- Supports the rear end of a pump's motor; the front end is fixed rigidly to a sheet panel.
- Datum: floor's upper face, below the motor axis, in the plane of the motor's rear face.
- Motor: 90 across, axis 61 above the floor; two M4 threads in its rear face at x ±14, height 28.
- Floor: M4 screws from below at x ±14, 14 forward of the datum, in slots that allow ±2 fore and aft.
- The motor's position may vary by 1.5 mm in height and along its axis; the support must not force it.
- A fan begins 15 behind the datum.
- Motor weight 22 N, shared with the front panel.
- Quantity: 2,000 a year, one per pump.

The rear support has to carry weight yet accept wherever the motor ends up. An angle with slots does that: it is set loosely, then tightened once the front is fixed.

It is a 44 mm wide strip of 2 mm 5052 aluminium, laser-cut with one bend. The upright stands against the motor's rear face and rises 36 mm. Its two upright slots, 8 × 4.8 mm, give an M4 screw ±2 mm in height; the floor's slots give the same along the axis.

The foot runs 22 mm forward, under the motor, where 16 mm are free, so it takes no room from the fan. Two 5.4 mm holes hold clinch nuts, since the screws come from below and a loose nut under the motor would be hard to hold.

The model, in OpenSCAD:

```openscad
// Saddle. A foot on the motor's rear face; its slots and those in the floor let it follow the drive.

$fn = 96;

FOOT_H = 8;
COVER_T = 1;
M4_CLEAR = 4.8;
CHASSIS_T = 2;
M4_CLINCH = 5.4;
BASE_Z = FOOT_H + COVER_T;
FLOOR_Z = BASE_Z + CHASSIS_T;
AXIS_Z = 57;
MODULE = 0.5;
PINION_TEETH = 12;
WHEEL_TEETH = 48;
CENTRES = MODULE * (PINION_TEETH + WHEEL_TEETH) / 2;
MOTOR_Z = AXIS_Z + CENTRES;
TAIL_X = 14;
TAIL_DOWN = 33;
SADDLE_W = 44;
SADDLE_FOOT = 22;
SADDLE_NUT_Y = -14;
SADDLE_SLOT = 8;
TAIL_H = MOTOR_Z - TAIL_DOWN - FLOOR_Z;
SADDLE_H = TAIL_H + SADDLE_SLOT;
eps = 0.01;

t = CHASSIS_T;

// Points on an arc of radius r about c, from angle a0 to a1.
function arc(c, r, a0, a1, n = $fn / 4) =
    [for (i = [0:n]) let (a = a0 + (a1 - a0) * i / n) c + r * [cos(a), sin(a)]];

// The bent sheet, y across and z up.
module section() {
    bend = [-t, 2 * t];
    polygon(concat(
        [[-SADDLE_FOOT, 0]],
        arc(bend, 2 * t, -90, 0),
        [[t, SADDLE_H], [0, SADDLE_H]],
        arc(bend, t, 0, -90),
        [[-SADDLE_FOOT, t]]
    ));
}

// An upright slot, centred, of overall length l and width w.
module slot(l, w) {
    hull()
        for (s = [-1, 1])
            translate([0, s * (l - w) / 2])
                circle(d = w);
}

difference() {
    rotate([90, 0, 90])
        linear_extrude(SADDLE_W, center = true)
            section();

    for (x = [-TAIL_X, TAIL_X]) {
        translate([x, SADDLE_NUT_Y, -eps])
            cylinder(d = M4_CLINCH, h = t + 2 * eps);

        translate([x, t + eps, TAIL_H])
            rotate([90, 0, 0])
                linear_extrude(t + 2 * eps)
                    slot(SADDLE_SLOT, M4_CLEAR);
    }
}
```
